- Carries three swinging blades under a robotic mower and spins them at 2,800 rpm.
- Datum: the drive hub's lower face, 36 mm across, and its axis. A 16 mm neck sticks out 7.5 mm below it. Three M4 threads lie on a 26 mm circle.
- Blades: 36 × 18 × 0.6 mm, with a hole 11 mm from one end. They turn freely on 5 mm shoulder screws with M4 threads.
- The tips must sweep a 180 mm circle, 10.5 mm below the datum.
- A guard's roof lies above; at the rear edge of the cut it is 2.5 mm below the datum.
- Each blade pulls outward with 16 N. Torque peaks at 0.4 N m.
- Stones, wet grass, sun. Owners change blades often.
- 20,000 a year.

A blade reaches 25 mm past its pivot and is 18 mm wide, so its corner touches the 180 mm circle when the pivot is at 64.5 mm. The disc goes out to 81 mm, which leaves 9 mm of blade to cut and covers the rest.

The hub's face is 10.5 mm above the blades, so the middle is dished up by 7 mm. The dish stiffens a sheet only 2.5 mm thick and gives the hub's screw heads room above the smooth underside. A lip round the edge rises 1 mm over the sheet.

Glass-filled nylon takes knocks from stones. Its own spin matters little: at 24 m/s the hoop stress is under 1 N/mm². Blades are changed often and plastic threads would wear, so each pivot has a boss 6 mm deep for a brass M4 insert.

The part in build123d (millimetres):

```python
"""Disc, about the hub's axis. z = 0 is the lawn, and the hub's lower face lies at z = 50.5."""

import math
from build123d import *

WALL = 2.5
DISC_R, DISC_Z, DISH_R, DISC_CROWN, DISC_PCD, DISC_TURN = 81, 41, (25, 53), 48, 26, 95
BLADE_CIRCLE = 64.5
BLADE_TURN = 5
HUB_Z = 50.5
HUB_NOSE = (8, 43)


def grown(corners, grow=0.0):
    """Corners (x, y) or (x, y, radius), moved outward by grow and listed counterclockwise."""
    spots = [Vector(c[0], c[1]) for c in corners]
    hand = math.copysign(1, sum(a.cross(b).Z for a, b in zip(spots, spots[1:] + spots[:1])))
    moved = []
    for k, corner in enumerate(corners):
        come, go = (spots[k] - spots[k - 1]).normalized(), (spots[(k + 1) % len(spots)] - spots[k]).normalized()
        out = Vector((come + go).Y, -(come + go).X) * (hand * grow / (1 + come.dot(go)))
        radius = max(corner[2] + grow * math.copysign(1, hand * come.cross(go).Z), 0.6) if len(corner) > 2 else 0
        if abs(come.cross(go).Z) > 1e-9:
            moved.append((corner[0] + out.X, corner[1] + out.Y, radius))
    return moved if hand > 0 else moved[::-1]


def outline(corners, grow=0.0):
    """A sketch through such corners."""
    corners = grown(corners, grow)
    with BuildSketch() as sketch:
        Polygon(*[(x, y) for x, y, _ in corners], align=None)
        for x, y, radius in corners:
            if radius:
                fillet(sketch.vertices().sort_by_distance((x, y))[0], radius)
    return sketch.sketch


def pins(spots, diameter, root, tip, draft=0.5, mode=Mode.ADD, plane=Plane.XY):
    """Round bosses from root to tip, with that diameter at the tip."""
    length = abs(tip - root)
    wide = diameter / 2 + length * math.tan(math.radians(draft))
    base = plane.offset(min(root, tip))
    radii = (wide, diameter / 2) if tip > root else (diameter / 2, wide)
    pin = Solid.make_cone(*radii, length) if draft else Solid.make_cylinder(wide, length)
    return add([base * Pos(x, y) * pin for x, y in spots], mode=mode)


def bores(spots, diameter, mouth, floor, draft=0.5, plane=Plane.XY):
    """Round holes from mouth to floor, with that diameter at the floor."""
    return pins(spots, diameter, mouth, floor, draft, Mode.SUBTRACT, plane)


def turned(profile, mode=Mode.ADD, at=(0, 0)):
    """Revolves a profile (radius, z) about the upright axis through at."""
    return revolve(Pos(*at) * (Plane.XZ * outline(profile)), Axis((*at, 0), (0, 0, 1)), mode=mode)


def circle_of(radius, count, start=0, at=(0, 0)):
    return [(at[0] + radius * math.cos(a), at[1] + radius * math.sin(a)) for a in (math.radians(start + 360 * k / count) for k in range(count))]


INSERT = (5.6, 5.7, 0.8)  # outside, length, plain lead-in


def blade_pivots():
    return circle_of(BLADE_CIRCLE, 3, BLADE_TURN)


inner, outer = DISH_R
with BuildPart() as disc:
    turned([(HUB_NOSE[0] + 0.1, DISC_CROWN), (inner, DISC_CROWN), (outer, DISC_Z), (DISC_R, DISC_Z, 0.8), (DISC_R - 0.1, DISC_Z + 3.5), (DISC_R - 2, DISC_Z + 3.5), (DISC_R - 3, DISC_Z + WALL),
            (outer + 0.3, DISC_Z + WALL), (inner + 0.3, HUB_Z), (HUB_NOSE[0] + 0.1, HUB_Z)])
    pins(blade_pivots(), 11.4, DISC_Z + 1, DISC_Z + 6, 3)  # each takes a heat-set insert M4
    bores(blade_pivots(), INSERT[0] - 0.04, DISC_Z, DISC_Z + 6, 0)
    bores(circle_of(DISC_PCD / 2, 3, DISC_TURN), 4.5, DISC_CROWN, HUB_Z, 0)

result = disc.part
```
